We need a stiffener to go behind each of two insulator columns on a sheet panel, in a bus bar box. The panel is 2.5 mm thick and 832 mm high, and passes an opening of 844 mm.

Measured from the panel's mid-height, the five insulators of a column sit at 0, ±175 and ±350 mm. Each is held by two M6 screws on the column's axis, 50 mm above and below its centre. The screws clamp the panel to this part and end 11.3 mm behind the panel. Their self-clinching nuts need 8.7 mm holes.

During a short circuit an insulator is pushed up or down with 1,483 N, 75 mm in front of the panel, a tilt of 111 N m.

The body's back lies 23 mm behind the panel. Collars of the panel's studs start 45.5 mm from the column's axis.

Make 1,600 a year, for −30 to 60 °C in a closed outdoor box.

The tilt of 111 N m bends the panel along the column, and a flat strip can't take it: 68 × 2.5 mm has a section modulus of 68 × 2.5² / 6 = 71 mm³, which gives 1,570 MPa. Folded into a lipped channel, the same width and thickness has about 1,200 mm³ at a nut hole. Even with the whole moment on it, the stress along it is about 111,000 / 1,200 = 93 MPa; local bending at the screws has to be tested.

The channel is 68 mm wide and 21.5 mm deep, with lips turned in 12 mm. That uses most of the 23 mm behind the panel and leaves 1.5 mm clear. The screw ends stay inside it. It runs the panel's full 832 mm, so all five insulators bear on one piece.

I use 2.5 mm galvanised DX51D, laser-cut and folded. Ten 8.7 mm holes take the clinch nuts, so the screws can be tightened from the front alone.

CAD program (CadQuery, mm):

```python
"""Support channel. Behind each column of insulators, whose screws clamp the panel to it; it takes the tilt that a short circuit puts on them."""

import cadquery as cq

PANEL_H = 832
PANEL_T = 2.5
PANEL_EDGE, PANEL_RETURN = 24, 12  # the upright edges are folded back, and in again
CLINCH_HOLE = 8.7  # for self-clinching nuts M6
BARS = 5
BAR_PITCH = 175
COLUMNS, SUPPORT_SPAN = 2, 524
INSULATOR_W = 68
INSULATOR_SCREWS = 100
CHANNEL_W, CHANNEL_H = INSULATOR_W, PANEL_EDGE - PANEL_T  # behind the panel


def row(count, pitch):
    return [(i - (count - 1) / 2) * pitch for i in range(count)]


BAR_YS = row(BARS, -BAR_PITCH)
COLUMN_XS = row(COLUMNS, SUPPORT_SPAN)
SUPPORTS = [(x, y) for y in BAR_YS for x in COLUMN_XS]
SUPPORT_SCREWS = [(x, y + dy) for x, y in SUPPORTS for dy in row(2, INSULATOR_SCREWS)]
CHANNEL_NUTS = [(0, y) for x, y in SUPPORT_SCREWS if x > 0]


def channel_blank(width, depth):
    """A lipped channel of panel sheet, with its face on z = 0."""
    outside = cq.Workplane("XY").box(width, PANEL_H, depth).edges("|Y").fillet(2 * PANEL_T)
    inside = (
        cq.Workplane("XY")
        .box(width - 2 * PANEL_T, PANEL_H, depth - 2 * PANEL_T)
        .edges("|Y")
        .fillet(PANEL_T)
    )
    opening = cq.Workplane("XY").box(width - 2 * PANEL_RETURN, PANEL_H, depth).translate((0, 0, -depth / 2))
    return (
        outside.cut(inside)
        .cut(opening)
        .edges("|Z")
        .edges("<Z")
        .fillet(PANEL_T)
        .translate((0, 0, -depth / 2))
    )


blank = channel_blank(CHANNEL_W, CHANNEL_H)
channel = (
    blank.faces(">Z")
    .workplane(origin=(0, 0, 0))
    .pushPoints(CHANNEL_NUTS)
    .hole(CLINCH_HOLE)
)

result = channel
```
